- Toothed rim that turns the output hub of a worm drive at 11.5 rpm, in either direction.
- Worm: steel, right-handed, two starts, axial module 4, 30 mm pitch diameter, 22 mm root, 38 mm tip, 20 degree flanks. Its axis crosses 75 mm from the wheel's. The ratio is 15:1.
- Hub: grey iron, with a seat 84.09 mm across and 26 mm long, a shoulder at one end, and a key 8 mm wide that stands 3 mm proud.
- It has to pass through a 134 mm opening.
- Load: 150 Nm at the output, so 150 / 0.06 = 2,500 N on the teeth.
- It runs in polyglycol oil, filled once for 10,000 hours, and may warm by 60 K.
- The works has cutters for ordinary spur and helical gears only.
- Needed: 10,000 a year.

The teeth slide on a steel worm under 2,500 N, which calls for bronze: CuSn12. It is dear, so the part is only a rim, with 13.2 mm of metal under the roots at mid-width.

The 30 teeth are throated. They wrap the worm and bear on lines across the face, where straight helical teeth would touch at points. The throat clears the worm's root by 0.8 mm, and the gaps are cut for 0.2 mm of backlash.

The 84 mm bore is shrunk on the hub with 0.09 mm of grip. Bronze grows more than iron: over 60 K that takes about 84 x 0.000007 x 60 = 0.035 mm away. An 8 mm keyway therefore backs up the fit. A chamfer on one end of the bore leads it on.

The blank is sand cast and turned, and the teeth are milled. At an estimated 2.6 hours each, 10,000 wheels would take 26,000 hours, so a worm-wheel hob must be bought before the series.

CAD program (CadQuery, mm):

```python
"""Worm wheel. Throated: its teeth wrap the worm and bear on lines across the face. The rim is shrunk and keyed on the hub, not cast round it"""

import math
import cadquery as cq

CENTRES = 75
WORM_MODULE, STARTS, WHEEL_TEETH, WHEEL_BACKLASH, TIP_ROOM = 4, 2, 30, 0.2, 0.8
WHEEL_R, WORM_LEAD, FLANK = WORM_MODULE * WHEEL_TEETH / 2, STARTS * math.pi * WORM_MODULE, math.tan(math.radians(20))
WORM_R = CENTRES - WHEEL_R  # lead angle 14.9 degrees
WORM_TIP = WORM_R + WORM_MODULE
WORM_ROOT = WORM_R - WORM_MODULE
WORM_FLAT = 3.4
THROAT = WORM_ROOT + TIP_ROOM
HOB_TIP = WORM_TIP + TIP_ROOM
WHEEL_WIDE, WHEEL_TIP, WHEEL_CHAMFER, RIM_SEAT = 26, 64.7, 2.5, 84


def keyway(wide, floor, z, long):
    """The keyway in the rim's bore, on +x."""
    return cq.Workplane(origin=(0, 0, z)).box(floor, wide, long, centered=(False, True, False))


RIM_KEY = (8, 7, 20)


def hobbed(radius, z, side):
    """A point on one flank of the gap on +x: the furthest that a hob of the worm's form reaches at this radius and height, as it rolls with the wheel."""
    def reached(turn):
        depth = CENTRES - radius * math.cos(turn)
        half = (WORM_LEAD / STARTS - WORM_FLAT + WHEEL_BACKLASH) / 2 - (math.hypot(depth, z) - WORM_ROOT) * FLANK
        return turn + (half + side * math.atan2(z, depth) * WORM_LEAD / math.tau - radius * math.sin(turn)) / WHEEL_R
    span = math.acos(min(wheel_root(z) / radius, 1))
    angle = side * max(reached(span * k / 100) for k in range(-100, 101))
    return cq.Vector(radius * math.cos(angle), radius * math.sin(angle), 0)


def wheel_root(z):
    return CENTRES - math.sqrt(HOB_TIP ** 2 - z ** 2)


def wheel_gap(z):
    """The gap between two teeth at this height, with a round root."""
    root = wheel_root(z)
    radii = [root + TIP_ROOM + (WHEEL_TIP - root) * (k / 6) ** 1.5 for k in range(7)]
    left, right = [[hobbed(radius, z, side) for radius in radii] for side in (1, -1)]
    floor = (hobbed(root, z, 1) + hobbed(root, z, -1)) * 0.5
    return cq.Workplane(origin=(0, 0, z)).spline([*left[::-1], floor, *right]).close().val()


WHEEL_RIM = [(WHEEL_TIP - WHEEL_CHAMFER, -WHEEL_WIDE / 2), (WHEEL_TIP, WHEEL_CHAMFER - WHEEL_WIDE / 2), (WHEEL_TIP, WHEEL_WIDE / 2 - WHEEL_CHAMFER), (WHEEL_TIP - WHEEL_CHAMFER, WHEEL_WIDE / 2)]

r, side = RIM_SEAT / 2, WHEEL_WIDE / 2
gap = cq.Solid.makeLoft([wheel_gap((side + 0.5) * k / 4) for k in range(-4, 5)])
gaps = (
    cq.Workplane()
    .polarArray(0, 180 / WHEEL_TEETH, 360, WHEEL_TEETH)
    .eachpoint(lambda loc: gap.moved(loc))
)
throat = cq.Workplane("XZ").moveTo(CENTRES, 0).circle(THROAT).revolve(360, (0, 0, 0), (0, 1, 0))

wheel = (
    cq.Workplane("XZ")
    .polyline([(r, side), (r, 1 - side), (r + 1, -side), *WHEEL_RIM])
    .close()
    .revolve(360, (0, 0, 0), (0, 1, 0))
    .cut(throat)
    .cut(gaps)
    .cut(keyway(RIM_KEY[0], r + 3.3, -side, WHEEL_WIDE))
)

result = wheel
```
